Four M5 posts at x ±18 and y ±44 from the motor's axis carry this plate high in a robot's arm, and a 0.8 kg servo motor hangs under it with its shaft up (50 mm spigot, four M5 screws from below on a 70 circle at 45°). A 71 mm brake stands above it on three M3 posts on a 63 circle from 60°, and a 9 mm wide belt toward +x pulls with up to 110 N, its middle 6.6 mm and its lower edge 2.1 mm above the plate. The motor has to shift by 3 mm along x to tension that belt, the air is dry, and 1,500 plates are needed a year.

Everything bolts to one flat piece, so it is cut by laser from 5 mm S235, then drilled and tapped in a jig and zinc plated.

The thickness comes from the threads. The motor's screws come from below and have no room for nuts on top, where belt and brake are. In 5 mm of steel an M5 thread has six turns; aluminium would need a thicker plate.

The bore is 50.3, to clear the motor's spigot, which the belt doesn't need located closely, because it is tensioned anyway. The brake does need it: the motor can sit 0.15 off centre, and the brake's hub on its shaft runs only 0.1 clear of the brake's body. So the brake is centred on its hub before its M3 screws are tightened; its 3.4 holes let it move by 0.2 each way. The four post holes are slots, 8.5 x 5.5, which gives the 3 mm of shift; motor, pulley and brake move together, so the brake stays in line. The outline is 72 wide round the motor and brake posts, and narrows to 52 at the ends, where only the slots are.

CAD program (CadQuery, mm):

```python
"""Lift motor plate."""

import cadquery as cq

CLEAR = {3: 3.4, 4: 4.5, 5: 5.5, 6: 6.6, 8: 9.0}  # ISO 273
MOTOR_200 = dict(spigot=50, pcd=70, m=5)
TENSION = 3
LIFT_PLATE_T = 5
POSTS = (36, 88)
BRAKE_PCD = 63

x, y = POSTS[0] / 2 + 8, POSTS[1] / 2 + 7
half = [(x, -y), (x, -36), (36, -24), (36, 24), (x, 36), (x, y)]

plate = (
    cq.Workplane("XY")
    .polyline(half + [(-a, -b) for a, b in half])
    .close()
    .extrude(LIFT_PLATE_T)
    .edges("|Z")
    .fillet(5)
)

result = (
    plate.faces(">Z")
    .workplane(origin=(0, 0, LIFT_PLATE_T))
    .tag("top")
    .hole(MOTOR_200["spigot"] + 0.3)
    # slots for the posts
    .workplaneFromTagged("top")
    .rarray(POSTS[0], POSTS[1], 2, 2)
    .slot2D(CLEAR[5] + TENSION, CLEAR[5])
    .cutThruAll()
    # motor
    .workplaneFromTagged("top")
    .polarArray(MOTOR_200["pcd"] / 2, 45, 360, 4)
    .hole(MOTOR_200["m"])
    # brake posts
    .workplaneFromTagged("top")
    .polarArray(BRAKE_PCD / 2, 60, 360, 3)
    .hole(3)
)
```
